We need the lift-off hatch over the battery bay of a model glider, 6,000 a year. X runs aft from the nose tip, Z up from the ground. It continues the pod's skin: at X 120, 170, 230 and 290 the half width is 34, 39, 40 and 39 mm and the crown is at Z 103, 115, 126 and 131. It rests on a curved edge through X/Z 97/102, 115/92, 140/83, 180/75, 220/73, 255/81, 279/102 and 291/135. The bay's front is 46 mm wide. At the front a 30 x 20 x 2 mm tongue, top at Z 87.5, reaches under a lip that ends at X 118; a battery strap 36.4 mm wide lies below. At the rear it carries a catch 14 mm wide, glued on at X 276 and reaching up to Z 126.1. A latch bolt 4 mm wide, between Z 122.15 and 126.15, comes from behind into a slot in the catch, 0.45 mm above the slot's floor, and reaches forward to X 281. It tips up 13° to come off, and sees about 5 N of suction.

The hatch is nearly all outer skin, so it is moulded in bead foam and painted black. A solid block would be needlessly heavy, so it is hollowed from below between X 146 and 270, leaving a 5 mm wall. The hollow has 2° of draft and opens downward, and one core forms it.

It is set 0.1 mm up and 0.1 mm forward of the curved edge, which leaves a gap of about 0.04 mm on the front slope and up to 0.14 mm on the rear one. That edge does not centre it sideways, so a plug behind the lip, about 45 mm wide, drops into the bay's 46 mm front with about 0.5 mm to spare each side. The plug is arched, 38.3 mm wide at its mouth, for headroom over the strap, and the roof of the arch at Z 87.5 is the seat for the tongue.

The rear end stays thick, apart from a notch 14.1 mm wide that locates the catch sideways and leaves room for the bolt. The notch's roof is at Z 126.6, so the catch is glued in with a 0.5 mm shim above it, which is then drawn out; pushed up to the roof, the catch would foul the bolt.

CAD program (build123d, mm):

```python
"""Canopy."""

import math
from bisect import bisect
from functools import cache
from itertools import accumulate
from build123d import *

DRAFT = 2  # pockets in foam
GLUE = 0.05  # bond line
SHELL_WALL = 5
BOOM_WALL = 3.3
BOOM_START = (400, 470)
HULL = [(76, 26.2, 37.7, 91.5, 65, 2, 2), (120, 34, 30, 103, 63, 2.5, 2.4), (170, 39, 24, 115, 61, 2.7, 2.6),
        (230, 40, 18, 126, 60, 2.7, 2.8), (290, 39, 14, 131, 61, 2.6, 3), (350, 37, 13, 129, 62, 2.5, 3),
        (420, 34, 14, 119, 62, 2.5, 3), (500, 31, 15, 101, 56, 2.5, 3), (600, 27, 16, 84, 49, 2.5, 2.8),
        (750, 22, 17, 68, 43, 2.4, 2.6), (900, 17, 17, 61, 40, 2.4, 2.5), (990, 14, 18, 61, 40, 2.4, 2.5),
        (1062, 7.5, 21, 60, 40, 2.4, 2.5)]
HULL_SECTIONS = 32
CANOPY_SEAT = [(97, 102), (115, 92), (140, 83), (180, 75), (220, 73), (255, 81), (279, 102), (291, 135)]  # X, Z
CABIN_HALF, LIP_X, LIP_Z = 23, 118, 87.5  # the canopy's tongue under this lip leaves a bay 32 high, for packs of up to 2600 mAh
CANOPY_PLAY = 0.1
CANOPY_ROOM = (146, 270)
CANOPY_PLUG_Z, CANOPY_ARCH_HALF = 83, 19.3  # the plug's foot, and the arch in it over battery and strap
CATCH_X = 276
CATCH_FLANGE = 14
LATCH_X = 291
LATCH_Z = 120.8
LATCH_WALL = 1.3
BOLT_NOSE_H = 4
BOLT_Z = LATCH_Z + LATCH_WALL


def row_at(rows, x):
    """The row at x, on curves that pass through the given rows and never overshoot them."""
    steps = [b[0] - a[0] for a, b in zip(rows, rows[1:])]
    rates = [[(v - u) / h for u, v in zip(a, b)] for a, b, h in zip(rows, rows[1:], steps)]
    inner = ([2 * p * q / (p + q) if p * q > 0 else 0 for p, q in zip(a, b)] for a, b in zip(rates, rates[1:]))
    slopes = [rates[0], *inner, rates[-1]]
    k = min(max(bisect([r[0] for r in rows], x) - 1, 0), len(steps) - 1)
    t, h = (x - rows[k][0]) / steps[k], steps[k]
    return [(1 + 2 * t) * (1 - t) ** 2 * a + t * (1 - t) ** 2 * h * p + t * t * (3 - 2 * t) * b + t * t * (t - 1) * h * q
            for a, b, p, q in zip(rows[k], rows[k + 1], slopes[k], slopes[k + 1])]


def even_rows(rows, count):
    """Rows at even steps along the outline: a loft through uneven sections bulges."""
    fine = [row_at(rows, rows[0][0] + (rows[-1][0] - rows[0][0]) * k / 2000) for k in range(2001)]
    run = [0, *accumulate(math.hypot(b[0] - a[0], 1.5 * (b[1] - a[1])) for a, b in zip(fine, fine[1:]))]
    return [fine[bisect(run, run[-1] * k / (count - 1)) - 1] for k in range(count - 1)] + [fine[-1]]


def hull_section(row):
    """A full oval across X: one curve over the crown, one under the keel."""
    x, half, keel, crown, mid, *powers = row
    edges = []
    for reach, power in zip((crown - mid, keel - mid), powers):
        turns = [k * math.pi / 400 for k in range(1, 400)]
        arch = [Vector(x, math.copysign(half * abs(math.cos(t)) ** (2 / power), math.cos(t)), mid + reach * math.sin(t) ** (2 / power)) for t in turns]
        fine = [Vector(x, half, mid), *arch, Vector(x, -half, mid)]
        run = [0, *accumulate((b - a).length for a, b in zip(fine, fine[1:]))]
        spots = [(bisect(run, s := run[-1] * k / 11) - 1, s) for k in range(1, 11)]
        points = [fine[i] + (fine[i + 1] - fine[i]) * ((s - run[i]) / (run[i + 1] - run[i])) for i, s in spots]
        ways = [Vector(0, 0, math.copysign(run[-1] / 11, way * reach)) for way in (1, -1)]
        edges.append(Edge.make_spline([fine[0], *points, fine[-1]], ways, parameters=list(range(12)), scale=False))
    return Wire(edges)


def pod(rows, count):
    return Solid.make_loft([hull_section(row) for row in even_rows(rows, count)])


@cache
def hull_skin():
    return pod(HULL, HULL_SECTIONS)


@cache
def hull_inside():
    """The wall thins from pod to boom."""
    rows = even_rows(HULL, HULL_SECTIONS)
    walls = [SHELL_WALL + (BOOM_WALL - SHELL_WALL) * min(max((row[0] - BOOM_START[0]) / (BOOM_START[1] - BOOM_START[0]), 0), 1) for row in rows]
    return Solid.make_loft([hull_section((x, half - w, keel + w, crown - w, *rest)) for (x, half, keel, crown, *rest), w in zip(rows, walls)])


SIDE = Plane.XZ  # sketches in X and Z; a negative amount goes to the right


def room(plane, outline, depth, radius=0, draft=DRAFT):
    """A pocket with draft, from its outline at the mouth; a negative depth goes against the plane's normal."""
    way = math.copysign(1, depth)
    corners = [(x, way * y) for x, y in outline]
    clockwise = sum(a[0] * b[1] - a[1] * b[0] for a, b in zip(corners, corners[1:] + corners[:1])) < 0
    with BuildPart() as tool:
        with BuildSketch(Plane(plane.origin, plane.x_dir, plane.z_dir * way)) as mouth:
            Polygon(*(corners[::-1] if clockwise else corners), align=None)
            if radius:
                fillet(mouth.vertices(), radius)
        extrude(amount=abs(depth), taper=draft)
    return tool.part


def frame(x0, x1, y0, y1):
    return [(x0, y0), (x1, y0), (x1, y1), (x0, y1)]


def canopy_space(play=0):
    with BuildPart() as space:
        with BuildSketch(SIDE):
            seat = [(x - play, z + play) for x, z in CANOPY_SEAT]
            with BuildLine():
                Spline(*seat)
                Polyline(seat[-1], (seat[-1][0], 150), (seat[0][0], 150), seat[0])
            make_face()
        extrude(amount=60, both=True)
    return space.part


def canopy_hollows():
    """The room and the arch over the battery, and the notch for catch and bolt."""
    top, below = BOLT_Z + BOLT_NOSE_H + 0.5, Plane.XY.offset(CANOPY_PLUG_Z)
    with BuildPart() as hollow:
        add(room(Plane.XY.offset(68), frame(*CANOPY_ROOM, -50, 50), 70))
        add(hull_inside(), mode=Mode.INTERSECT)
    over_battery = room(below.offset(-4), frame(LIP_X, CANOPY_ROOM[0] + 4, -CANOPY_ARCH_HALF, CANOPY_ARCH_HALF), LIP_Z - CANOPY_PLUG_Z + 4)
    notch = room(below, frame(CATCH_X - GLUE, LATCH_X + 5, -CATCH_FLANGE / 2 - GLUE, CATCH_FLANGE / 2 + GLUE), top - CANOPY_PLUG_Z, draft=0)
    return [hollow.part, over_battery, notch]


@cache
def make_canopy():
    with BuildPart() as canopy:
        add(hull_skin())
        add(canopy_space(CANOPY_PLAY), mode=Mode.INTERSECT)
        half = CABIN_HALF - 0.3  # a plug centres it in the cabin and carries the tongue
        add(room(Plane.XY.offset(CANOPY_PLUG_Z + 11), frame(LIP_X + 1.2, LIP_X + 26, -half, half), -11, 4))
        for tool in canopy_hollows():
            add(tool, mode=Mode.SUBTRACT)
    return canopy.part


result = make_canopy()
```
